Design the carrying handle on the front of a small rescue case.

- It joins a flat ASA plate with two recesses, each 12.2 x 18.2 mm and 0.6 mm deep, centred 102 mm apart. The short sides lie along the line between them.
- The case weighs 1.5 kg full. Allow 45 N at the middle of the grip for a jerk.
- Four bare fingers must pass behind it. It should stand no more than 25 mm off the plate, as the case is lowered from a drone past obstacles.
- It gets sun, rain and wet hands.
- No screw may come through the plate, since the case lies behind it.
- 5,000 a year.

Sunlight and an ASA plate both point to ASA: it weathers well and can be welded to its own kind, so nothing pierces the plate. The handle is injection moulded, parted along its middle with 0.6° of draft each way and gated at one foot.

Each foot is 12 x 18 mm and drops into its recess with 0.1 mm a side, which places it for welding.

The strap is 18 mm wide and 3.2 mm thick. Taken as a beam with fixed ends, 45 N over 101 mm gives 0.57 N m, or 18 MPa. Eleven low ribs, 1 mm high, on its outer face give a wet thumb and palm some hold; the inner face, on which the fingers pull, is smooth.

It stands 24.9 mm off the plate, just within the limit. The opening is 100 mm long and 20.7 mm deep. In a large hand the fingers are about 20 mm thick at the middle joint, which leaves 0.7 mm. A strap 5.5 mm lower would leave an opening of 15.2 mm, enough for fingertips but about 5 mm too little for such fingers. With so little to spare, a grip trial must still show whether thick fingers pass too.

When the case is docked under the drone, a strap of this height reaches 1.7 mm past the axis of the ground rangefinder, which looks down in front of the case and would take the handle for the ground. The designer of the winch's housing is therefore asked to move the rangefinder 14 mm forward and to lengthen its cable by as much. Its 21 mm window then clears the handle by 1.8 mm.

CAD program (CadQuery, mm):

```python
"""Case handle. It stands along +y from the floor of the recesses at y = 0; the plate's face is at y = 0.6."""

import math
import cadquery as cq

Z = cq.Vector(0, 0, 1)


def corners(points):
    """Each corner with its radius and the directions of the edges that meet there."""
    spots = [cq.Vector(p[0], p[1], 0) for p in points]
    for k, p in enumerate(points):
        before = (spots[k] - spots[k - 1]).normalized()
        after = (spots[(k + 1) % len(spots)] - spots[k]).normalized()
        yield spots[k], p[2] if len(p) > 2 else 0, before, after


def inset(points, by):
    """An anticlockwise outline, moved inward."""
    moved = []
    for spot, r, before, after in corners(points):
        spot = spot + Z.cross(before + after) * (by / (1 + before.dot(after)))
        moved.append((spot.x, spot.y, r and r - by * math.copysign(1, before.cross(after).z)))
    return moved


def outline(points, z):
    """A wire at height z from corners (x, y) and rounded corners (x, y, radius); the first corner is sharp."""
    path = cq.Workplane("XY", origin=(0, 0, z)).moveTo(points[0][0], points[0][1])
    for spot, r, before, after in list(corners(points))[1:]:
        if r:
            half = before.getAngle(after) / 2
            start = spot - before * (r * math.tan(half))
            middle = spot + (after - before).normalized() * (r * (1 / math.cos(half) - 1))
            end = spot + after * (r * math.tan(half))
            path = path.lineTo(start.x, start.y).threePointArc((middle.x, middle.y), (end.x, end.y))
        else:
            path = path.lineTo(spot.x, spot.y)
    return path.close().val()


def pad(points, height, draft):
    """Extrude an outline from z = 0; it narrows toward its end."""
    end = inset(points, abs(height) * math.tan(math.radians(draft)))
    return cq.Workplane(obj=cq.Solid.makeLoft([outline(points, 0), outline(end, height)], True))


ribs = [p for x in range(40, -41, -8) for p in ((x + 2.6, 24.5), (x + 1.8, 25.5), (x - 1.8, 25.5), (x - 2.6, 24.5))]
strap = [(45, 0), (57, 0), (57, 3), (55, 3), (53, 24.5, 6), *ribs, (-53, 24.5, 6), (-55, 3), (-57, 3), (-57, 0), (-45, 0), (-45, 3), (-51.5, 3), (-50, 21.3, 3), (50, 21.3, 3), (51.5, 3), (45, 3)]  # 20.7 deep for the fingers

handle = pad(strap, 9, 0.6).union(pad(strap, -9, 0.6))

result = handle
```
